A 6.35 mm punch cuts mild steel sheet, 4 to 6.35 mm thick, against this die with 44 kN and enters it by 1 mm. Measured from the floor of its 19.05 mm seat bore, which has a 0.2 mm corner radius and a 12.7 mm slug hole in the middle, the sheet lies at 19.05 mm, the bore's rim is at 8.15 mm, and a 10-32 set screw comes in from the side at 4.15 mm and must hold the die down; the die leaves through a gap 19.5 mm high above the rim. It must allow 2.5 mm of regrinding with shims put under it, and 1,000 are needed a year.

The edge must stay sharp under 44 kN, so the die is O1, turned, hardened to about 60 HRC and ground. Its 19.03 mm outside slips into the seat by hand.

The hole is 7.05 mm, which gives 0.35 mm clearance per side: 5.5 % of the thickest sheet and 9 % of the thinnest. Below a land of 5.8 mm the bore opens to 8.5 mm and frees the slug. Grinding off 3.2 mm still leaves 2.6 mm of land.

The set screw bears on a notch whose face leans 8°, so the die cannot rise past it. The notch is 7.5 mm high and open to the foot, so the screw still reaches it when shims raise the die; above about 2.2 mm of shims a screw point 3.9 mm across would hold by friction alone. That is 0.3 mm short of the 2.5 mm asked for, so the set screw's designer is asked for a cup point at most 2.6 mm across, the usual size for a 10-32: its lower rim, at 4.15 - 1.3 = 2.85 mm, still bears on the leaning face, 0.35 mm above the foot of a die on 2.5 mm of shims. Chamfers of 0.3 mm keep the foot clear of the seat's corner.

CAD program (CadQuery, mm):

```python
"""Die button."""

from math import radians, tan
import cadquery as cq

BORE = 19.05  # 3/4 in H7: the die's seat
POINT_SLOPE = tan(radians(20))
POINT_D = 6.35
DIE_HOLE = POINT_D + 0.7
DIE_D, DIE_LENGTH, DIE_BREAK = BORE - 0.02, 19.05, 0.3
DIE_RELIEF, DIE_RELIEF_DEPTH = 8.5, 13  # the land outlasts the sharpening
NOTCH, NOTCH_HEIGHT, NOTCH_ANGLE = 8.1, 7.5, 8

die = (
    cq.Workplane("XY")
    .circle(DIE_D / 2)
    .extrude(DIE_LENGTH)
    .edges("%CIRCLE")
    .chamfer(DIE_BREAK)
    .faces(">Z")
    .workplane()
    .hole(DIE_HOLE)
)

# frees the slug under the land
relief = (
    cq.Workplane("XZ")
    .polyline([
        (0, 0),
        (DIE_RELIEF / 2, 0),
        (DIE_RELIEF / 2, DIE_RELIEF_DEPTH),
        (0, DIE_RELIEF_DEPTH + DIE_RELIEF / 2 * POINT_SLOPE),
    ])
    .close()
    .revolve(360, (0, 0, 0), (0, 1, 0))
)

# the set screw bears here, with a cup point at most 2.6 across
notch = (
    cq.Workplane("YZ")
    .polyline([
        (-NOTCH, NOTCH_HEIGHT),
        (-DIE_D, NOTCH_HEIGHT),
        (-DIE_D, 0),
        (-NOTCH - NOTCH_HEIGHT * tan(radians(NOTCH_ANGLE)), 0),
    ])
    .close()
    .extrude(DIE_D, both=True)
)

result = die.cut(relief).cut(notch)
```
